Under a robot's forearm a spindle nut turns at up to 2,000°/s. Please cover it, so that fingers and loose cables stay out.

Datum: spindle axis, depths down from the arm's underside, x towards the elbow, mm. The nut's fixed flange is 64 across and ends at 7. Its screw heads, 7 across on a 56 circle, end at 11. The turning nut is 35 across and ends at 43, and a rubber ring on it, 34 across, ends at 46. Just past the top of the stroke the tool flange's hub, 38 across, comes up against that ring.

The arm has M3 threads at (-18,±33) and (41,±28). The cover should also show roll zero: the flange's set screw then stands at 43° from x, counter-clockwise seen from above.

There is no load beyond knocks. Dry hall, 1,000 a year.

This is a light guard with a curved, hollow shape, so I mould it in ABS with 2 mm walls. Everything tapers downward, save the screw recesses, which widen downward with their walls, and the last 2 mm of the mouth, which are straight. So the mould opens straight along the spindle, with no slides.

The upper part is R42.5 round the spindle. It is drawn out towards the elbow, because the rear screws lie 50 mm from the axis. Below that it slopes in, clearing the flange's screw heads by over 1 mm, to a narrow nose round the turning nut.

The nose ends at a depth of 46 mm, level with the rubber ring. Its mouth is 40 mm wide, so the 38 mm hub has 1 mm all round even if it comes up slightly past the edge.

The screws sit in recesses from below, on 3.5 mm of material. Inside corners have R2 where the walls meet. A small rib on the nose at 43° marks roll zero.

CAD program (CadQuery, mm):

```python
"""Nut cover, as it hangs under the arm: z points up along the spindle, and the arm's underside (depth 0) is at z = 281."""

import math
import cadquery as cq

DRAFT = math.tan(math.radians(1.2))
CLEAR = {3: 3.4, 4: 4.5, 5: 5.5, 6: 6.6, 8: 9}
TUB_Z0 = 281
NUT_COVER_FILLET = 2
NUT_COVER = [(42.5, TUB_Z0), (42.3, 277), (28.5, 262)]  # radius round the shaft, height
NUT_COVER_TAIL, NUT_COVER_NOSE, NUT_COVER_WALL = (34, 8), [(27.5, 262), (23, 251), (22.6, 235)], 2
NUT_COVER_SCREWS = [(-18, -33), (-18, 33), (41, -28), (41, 28)]
COLLAR_D = 38
FLANGE_TURN = -47


def ring(circle, count, first=0):
    return [(circle / 2 * math.cos(math.radians(first + 360 * k / count)), circle / 2 * math.sin(math.radians(first + 360 * k / count))) for k in range(count)]


CENTRE = [(0, 0)]


def turned(profile, at=CENTRE):
    """A profile of (radius, height), revolved about the vertical at each point."""
    solid = cq.Workplane("XZ").polyline(profile).close().revolve(360, (0, 0), (0, 1)).val()
    return cq.Workplane("XY").pushPoints(at).eachpoint(lambda loc: solid.moved(loc))


def rod(d, z0, z1, at=CENTRE):
    return turned([(0, z0), (d / 2, z0), (d / 2, z1), (0, z1)], at)


def boss(d, root, top, at, slope=DRAFT):
    """A drafted boss, d across at its top."""
    return turned([(0, root), (d / 2 + abs(top - root) * slope, root), (d / 2, top), (0, top)], at)


def hull_plan(z, big, span, small):
    """Two circles, span apart along X, and their tangents."""
    s = (big - small) / span
    c = math.sqrt(1 - s * s)
    return (
        cq.Workplane("XY", origin=(0, 0, z))
        .moveTo(big * s, big * c)
        .threePointArc((-big, 0), (big * s, -big * c))
        .lineTo(span + small * s, -small * c)
        .threePointArc((span + small, 0), (span + small * s, small * c))
        .close()
        .val()
    )


def nut_cover_plan(z, r):
    return hull_plan(z, r, NUT_COVER_TAIL[0], r - NUT_COVER_TAIL[1])


def nut_cover_body(wall=0):
    (r0, z0), (r1, z1), (r2, z2) = NUT_COVER
    (r3, z3), (r4, z4), (r5, z5) = NUT_COVER_NOSE
    sections = [
        nut_cover_plan(z0, r0 - wall),
        nut_cover_plan(z1 + 0.4 * wall, r1 - wall),
        nut_cover_plan(z2 + wall, r2 - 0.4 * wall),
    ]
    body = cq.Workplane(obj=cq.Solid.makeLoft(sections, True))
    if wall:
        # the level edges below the rim
        body = (
            body.edges()
            .filter(lambda e: abs(e.startPoint().z - e.endPoint().z) < 0.01 and e.Center().z < z0 - 1)
            .fillet(NUT_COVER_FILLET)
        )
    return body.union(
        turned([(0, z3 + wall), (r3 - 0.6 * wall, z3 + wall), (r4 - wall, z4 + 0.2 * wall), (r5 - wall, z5 + wall), (0, z5 + wall)])
    )


NUT_COVER_HEADS = TUB_Z0 - 3.5
J4_MARK = ring(2 * NUT_COVER_NOSE[2][0], 1, FLANGE_TURN + 90)[0]  # at roll zero the tool flange's set screw stands under this rib


def nut_cover_skin():
    return (
        nut_cover_body()
        .union(boss(2, NUT_COVER_NOSE[1][1] + 4, NUT_COVER_NOSE[2][1] + 1, [J4_MARK]))
        .cut(boss(6.2, 250, NUT_COVER_HEADS, NUT_COVER_SCREWS))
    )


def nut_cover_room():
    return (
        nut_cover_body(NUT_COVER_WALL)
        .cut(boss(9.2, 255, TUB_Z0, NUT_COVER_SCREWS))
        .union(boss(CLEAR[3], TUB_Z0, NUT_COVER_HEADS, NUT_COVER_SCREWS))
        .union(rod(COLLAR_D + 2, NUT_COVER_NOSE[-1][1], NUT_COVER_NOSE[-1][1] + NUT_COVER_WALL))
    )


result = nut_cover_skin().cut(nut_cover_room())
```
